A 1.2 kg lidar sits on a shelf at the nose of a tracked robot, and two braces must keep that shelf from shaking. The shelf is the top leg of a 6 mm aluminium angle, 140 mm wide with a 10 mm inside bend radius; from its inside corner the lidar's axis lies 344 mm forward and the upright leg runs 78 mm down, with fixing screws 45 mm either side of the middle. Two lengthwise slots, each 14 mm wide, pierce the shelf from 84 mm to 239 mm forward of that corner. The tracks excite it at up to 14 Hz in salt spray, and 40 braces are needed a year.

The shelf alone is too soft. Without its slots, its stiffness at the lidar would be 3 × 70,000 × 2,520 / 344³ = 13 N/mm; the slots take a fifth of the width over 155 mm of its length, which leaves about 12 N/mm. With about 1.4 kg moving, it would ring near 15 Hz, right beside the tracks' 14 Hz.

A triangular web under each edge adds depth where bending is greatest. I make it 285 mm long and 74 mm deep at the wall, tapering to 8 mm near the lidar. It is laser-cut from 4 mm 5052, the bracket's own kind of material, so it welds on and can be anodised with it.

The inner corner is cut off by 12 mm to clear the 10 mm bend. The corners at both ends of the sloping edge are rounded. The piece is flat and has no hand, so one cutting file serves both sides.

The part in build123d (millimetres):

```python
"""Lidar gusset."""

import math
from functools import cache
from build123d import *

LIDAR_Z = 449
BRACKET_T = 6
GUSSET_T, GUSSET_L, BRACKET_LOW = 4, 285, 365


def outline(points, plane=Plane.XY):
    """A closed sketch through (u, v) or (u, v, radius); a negative radius is a chamfer."""
    ends = []
    for before, here, after in zip(points[-1:] + points[:-1], points, points[1:] + points[:1]):
        p, size = Vector(here[:2]), here[2] if len(here) > 2 else 0
        a, b = (Vector(before[:2]) - p).normalized(), (Vector(after[:2]) - p).normalized()
        half = math.radians(a.get_angle(b)) / 2
        run = size / math.tan(half) if size > 0 else -size
        ends.append((p + a * run, p + (a + b).normalized() * (size / math.sin(half) - size) if size > 0 else None, p + b * run))
    edges = []
    for (start, middle, end), following in zip(ends, ends[1:] + ends[:1]):
        if middle is not None:
            edges.append(Edge.make_three_point_arc(start, middle, end))
        elif (end - start).length > 1e-6:
            edges.append(Edge.make_line(start, end))
        if (following[0] - end).length > 1e-6:
            edges.append(Edge.make_line(end, following[0]))
    return plane * Face(Wire(edges))


def slab(points, z0, z1, mode=Mode.ADD, plane=Plane.XY):
    extrude(outline(points, plane.offset(z0)), z1 - z0, dir=plane.z_dir, mode=mode)


@cache
def make_lidar_gusset():
    """From the corner under the bracket: x to the rear, y up."""
    depth = LIDAR_Z - BRACKET_T - BRACKET_LOW - 4
    with BuildPart() as p:
        slab([(0, 0, -12), (-GUSSET_L, 0), (-GUSSET_L, -8, 3), (-14, -depth, 6), (0, -depth)], 0, GUSSET_T)
    return p.part


result = make_lidar_gusset()
```
